- Lets a bicycle lock hang in a frame bracket while riding.
- Sits on one leg of the lock: a 14 mm steel bar with a flat, 0.6 mm deep and 8 mm high, facing the bracket. The flat's middle is the height datum; the bar's axis is the other.
- Bracket: takes a T-shaped tongue. Head 30 high, 22 wide, 5.5 thick, its back 21 mm from the bar's axis; neck 14 high, 15 wide.
- Above, a plastic sleeve of 15.6 mm diameter covers the bar from +15.25 mm up; its cut end should be hidden.
- Below, a rubber collar ends at -23.8 mm.
- Load: a 1.4 kg lock at 5 g, 69 N, acting about 64 mm from the bar's axis on the bracket's side.
- Must not slide or turn on the bar. Rain, salt, -20 to 50 °C.
- Quantity: 50,000 a year.

A stiff, tough moulding suits this load: PA6 with 30% glass. At the head's back the lever is 64 - 21 = 43 mm, so the neck sees 69 × 43 = 3,000 N mm. Even with the screw's pocket taken out, that is only about 10 MPa.

The barrel is 38.5 mm long and 20.5 mm across, and blends into the neck with a 6.5 mm radius. Its bore starts at 14.2 mm and widens upward for its core. A 4 mm deep seat at the top hides the sleeve's end.

An M5 flange nut is moulded in, and a set screw runs through it onto the bar's flat. The flange keeps the nut from being pushed outward. If the nylon creeps, the ends of the flat still stop the screw. The screw is reached through the tongue's face, which is hollowed to leave a 2.5 mm web and avoid a thick lump. The mould parts front to back.

CAD program (FreeCAD, mm):

```python
"""Adapter."""

import math

import FreeCAD as App
import Part
from FreeCAD import Vector

BAR_D, SLEEVE_D = 14, 15.6
ADAPTER_L = 38.5
ADAPTER_D = 20.5
ADAPTER_END_D = 19
TONGUE_X, TONGUE_T, TONGUE_H, NECK_H = 26.5, 5.5, 30, 14
TONGUE_DEPTH, NECK_DEPTH, SLEEVE_SEAT = 22, 15, 4
SCREW_D = 5
SCREW_HOLE = 5.5
NUT_X, NUT_AF, NUT_H, NUT_FLANGE_D, NUT_FLANGE_T = 8.5, 8, 5, 11.8, 1  # DIN 6923 M5, moulded in with its flange toward the leg
DRAFT = 0.6
PLAY = 0.2
SLOPE = math.tan(math.radians(DRAFT))

ORIGIN = Vector(0, 0, 0)
X_AXIS, Y_AXIS, Z_AXIS = Vector(1, 0, 0), Vector(0, 1, 0), Vector(0, 0, 1)


def polygon_face(points):
    return Part.Face(Part.makePolygon(points + points[:1]))


def edges_in_box(shape, low, high):
    """Edges whose centre lies in the box between two corners."""
    box = App.BoundBox(*low, *high)
    return [e for e in shape.Edges if box.isInside(e.CenterOfMass)]


def recess_outline(depth):
    """Outline of the drafted recess at a depth from the front of the tongue."""
    inset = depth * math.tan(math.radians(2))
    r = 2 - inset
    y = (TONGUE_DEPTH - 5) / 2 - inset - r
    z = (TONGUE_H - 6) / 2 - inset - r
    corners = []
    for start, cy, cz in [(0, y, z), (90, -y, z), (180, -y, -z), (270, y, -z)]:
        angles = [math.radians(start + a) for a in (0, 45, 90)]
        corners.append([
            Vector(TONGUE_X - depth, cy + r * math.cos(a), cz + r * math.sin(a))
            for a in angles
        ])
    edges = []
    for i, corner in enumerate(corners):
        edges.append(Part.Arc(*corner).toShape())
        edges.append(Part.makeLine(corner[2], corners[(i + 1) % 4][0]))
    return Part.Wire(edges)


def adapter_cores():
    """The bore with its seat for the sleeve, and the screw hole with the pockets in the tongue."""
    end = ADAPTER_L / 2
    seat_z = end - SLEEVE_SEAT
    bore_r = (BAR_D + PLAY) / 2
    bore = polygon_face([
        Vector(0, 0, -end),
        Vector(bore_r, 0, -end),
        Vector(bore_r + (seat_z + end) * SLOPE, 0, seat_z),
        Vector((SLEEVE_D + PLAY) / 2, 0, seat_z),
        Vector(SLEEVE_D / 2 + PLAY, 0, end),
        Vector(0, 0, end),
    ]).revolve(ORIGIN, Z_AXIS, 360)

    nut_end, funnel_x = NUT_X + NUT_H, TONGUE_X - 8
    screw = polygon_face([
        Vector(0, 0, 0),
        Vector(0, SCREW_D / 2, 0),
        Vector(nut_end, SCREW_D / 2, 0),
        Vector(nut_end, SCREW_HOLE / 2, 0),
        Vector(funnel_x, SCREW_HOLE / 2 + (funnel_x - nut_end) * SLOPE, 0),
        Vector(funnel_x, 7.5 - 8 * math.tan(math.radians(25)), 0),
        Vector(TONGUE_X, 7.5, 0),
        Vector(TONGUE_X, 0, 0),
    ]).revolve(ORIGIN, X_AXIS, 360)
    recess = Part.makeLoft([recess_outline(0), recess_outline(TONGUE_T - 2.5)], True, True)
    return bore, recess.fuse(screw)


def tongue_outline(depth):
    """Outline of the drafted tongue at a depth from the middle plane."""
    inset = depth * SLOPE
    left, right = TONGUE_X - TONGUE_T + inset, TONGUE_X - inset
    top, r = TONGUE_H / 2 - inset, 2.5 - inset
    k = r * (1 - math.sqrt(0.5))

    def point(x, z):
        return Vector(x, -depth, z)

    return Part.Wire([
        Part.makeLine(point(left, -top), point(right - r, -top)),
        Part.Arc(point(right - r, -top), point(right - k, -top + k), point(right, -top + r)).toShape(),
        Part.makeLine(point(right, -top + r), point(right, top - r)),
        Part.Arc(point(right, top - r), point(right - k, top - k), point(right - r, top)).toShape(),
        Part.makeLine(point(right - r, top), point(left, top)),
        Part.makeLine(point(left, top), point(left, -top)),
    ])


def adapter_skin():
    throat_x, end = TONGUE_X - TONGUE_T, ADAPTER_L / 2
    bottom, top = Vector(-ADAPTER_END_D / 2, 0, -end), Vector(-ADAPTER_END_D / 2, 0, end)
    profile = Part.Wire([
        Part.Arc(bottom, Vector(-ADAPTER_D / 2, 0, 0), top).toShape(),
        Part.makeLine(top, Vector(0, 0, end)),
        Part.makeLine(Vector(0, 0, end), Vector(0, 0, -end)),
        Part.makeLine(Vector(0, 0, -end), bottom),
    ])
    barrel = Part.Face(profile).revolve(ORIGIN, Z_AXIS, 360)
    barrel = barrel.makeFillet(0.6, [e for e in barrel.Edges if e.BoundBox.ZLength < 0.01])

    neck = Part.makeBox(throat_x + 1, NECK_DEPTH, NECK_H, Vector(0, -NECK_DEPTH / 2, -NECK_H / 2))
    neck = neck.makeFillet(5.5, [e for e in neck.Edges if e.BoundBox.XLength > 1])

    # the seam between barrel and neck
    body = barrel.fuse(neck)
    body = body.makeFillet(6.5, edges_in_box(body, (5, -8, -8), (12, 8, 8)))

    # one half, with its half of the tongue, then mirrored
    half_space = Part.makeBox(100, 100, 100, Vector(-50, -100, -50))
    head = Part.makeLoft([tongue_outline(0), tongue_outline(TONGUE_DEPTH / 2)], True, True)
    half = body.common(half_space).fuse(head).removeSplitter()
    half = half.makeFillet(
        3.5, edges_in_box(half, (throat_x - 0.5, -8, -8), (throat_x + 0.5, -0.1, 8))
    )
    side = min(half.Faces, key=lambda f: f.CenterOfMass.y)
    half = half.makeFillet(0.8, side.Edges)
    return half.fuse(half.mirror(ORIGIN, Y_AXIS)).removeSplitter()


def make_nut():
    corner_r = NUT_AF / 2 / math.cos(math.radians(30))
    angles = [math.radians(60 * i) for i in range(6)]
    nut = polygon_face([
        Vector(NUT_X, corner_r * math.cos(a), corner_r * math.sin(a)) for a in angles
    ]).extrude(Vector(NUT_H, 0, 0))
    flange = polygon_face([
        Vector(NUT_X, 0, 0),
        Vector(NUT_X, NUT_FLANGE_D / 2, 0),
        Vector(NUT_X + NUT_FLANGE_T, NUT_FLANGE_D / 2, 0),
        Vector(NUT_X + NUT_FLANGE_T + 0.8, NUT_AF / 2 - 0.1, 0),
        Vector(NUT_X + NUT_FLANGE_T + 0.8, 0, 0),
    ]).revolve(ORIGIN, X_AXIS, 360)
    return nut.fuse(flange)


bore, pockets = adapter_cores()
result = adapter_skin().cut(bore).cut(pockets).cut(make_nut()).removeSplitter()
Part.show(result)
```
